The head of a filling robot has a rear box for its motor. We need a floor for that box which also holds the moving end of a cable chain.

Datum: the back plate's rear face, mid-width, at the box's lower edge; millimetres. The plate has M4 threads 25 left and right, 17 down. Inside, the box is 83.6 wide and its rear wall is 81.8 behind. The motor's brake ends 4 up. The chain's lower run passes 25 down.

The chain's end piece is 18 wide, centred 72 behind, with M3 screws 28 and 36 left; its foot must stand 0.5 down. That piece ends 16 left. As the head crosses, the chain's loop sweeps through floor level from 1 right outwards. Pull from the chain is under 10 N. One per robot, 100 robots a year.

Floor and mounting leg come from one 1.5 mm steel sheet with a single bend, laser-cut and powder-coated. The load is too small to need more.

The leg hangs 22 mm down behind the plate and takes two M4 screws. The floor is 82.8 mm wide, 0.4 mm short of the box on each side, and reaches 81 mm back, 0.8 mm from the rear wall. Its top lies 0.5 mm below the box's edge, well clear of the brake.

The chain's loop decides the outline. I cut away the right rear corner from 16 mm left of the middle, where the chain's end piece stops, starting 62 mm behind the plate, which is 1 mm before the chain's near edge. What remains at the left is a tab for the chain's end piece. It has two 4.25 mm holes, +0.08/-0, for M3 clinch nuts, since 1.5 mm of sheet is too thin for a good thread. Such a nut's shank measures up to 4.22 mm, so a 4.2 mm hole could be 0.02 mm too tight. The nuts go in before the powder coat, which would narrow the holes, and their threads are plugged for it.

CAD program (CadQuery, mm):

```python
"""Chain bracket."""

import cadquery as cq

BEAM_BACK = 56
W_ARM = 63
HEAD_HALF = 43
COVER_T = 1.2
COVER_INSIDE = HEAD_HALF - COVER_T
COVER_PLAY = 0.4
BACK_HALF = COVER_INSIDE - COVER_PLAY
BACK_Y = BEAM_BACK - W_ARM
BRACKET_T, BRACKET_Z = 1.5, 495
CHAIN_Y = 65
CHAIN_W = 18
CHAIN_END_X = -16
CLEARANCE = {3: 3.4, 4: 4.5, 5: 5.5, 6: 6.6}
CLINCH = {3: (6.3, 1.5, 4.25), 4: (7.9, 2, 5.4)}  # the nut's body and height, and its hole in the sheet, +0.08/-0


def oblong(x0, x1, y0, y1, height, r):
    return (
        cq.Workplane("XY")
        .center((x0 + x1) / 2, (y0 + y1) / 2)
        .rect(x1 - x0, y1 - y0)
        .extrude(height)
        .edges("|Z")
        .fillet(r)
    )


def make_chain_bracket():
    """The floor of the head's rear box; its tab takes the drag chain's moving end.

    Origin: the back plate's rear face, mid-width, at the floor's underside, which is 2 below the box's lower edge. X looks right, Y back, Z up.
    """
    t, chain = BRACKET_T, CHAIN_Y - BACK_Y
    end = chain + CHAIN_W / 2
    sheet = (
        cq.Workplane("YZ")
        .moveTo(0, -22)
        .lineTo(0, -t)
        .tangentArcPoint((2 * t, t), relative=False)
        .lineTo(end, t)
        .lineTo(end, 0)
        .lineTo(2 * t, 0)
        .tangentArcPoint((t, -t), relative=False)
        .lineTo(t, -22)
        .close()
        .extrude(BACK_HALF, both=True)
    )
    notch = oblong(CHAIN_END_X, HEAD_HALF + 9, chain - CHAIN_W / 2 - 1, chain + 30, t, 2)
    bracket_screws = (
        cq.Workplane("XZ")
        .pushPoints([(x, 480 - BRACKET_Z) for x in (-25, 25)])
        .circle(CLEARANCE[4] / 2)
        .extrude(-t)
    )
    chain_end_nuts = (
        cq.Workplane("XY")
        .pushPoints([(CHAIN_END_X + x, chain) for x in (-20, -12)])
        .circle(CLINCH[3][2] / 2)
        .extrude(t)
    )
    return sheet.cut(notch).cut(bracket_screws).cut(chain_end_nuts)


result = make_chain_bracket()
```
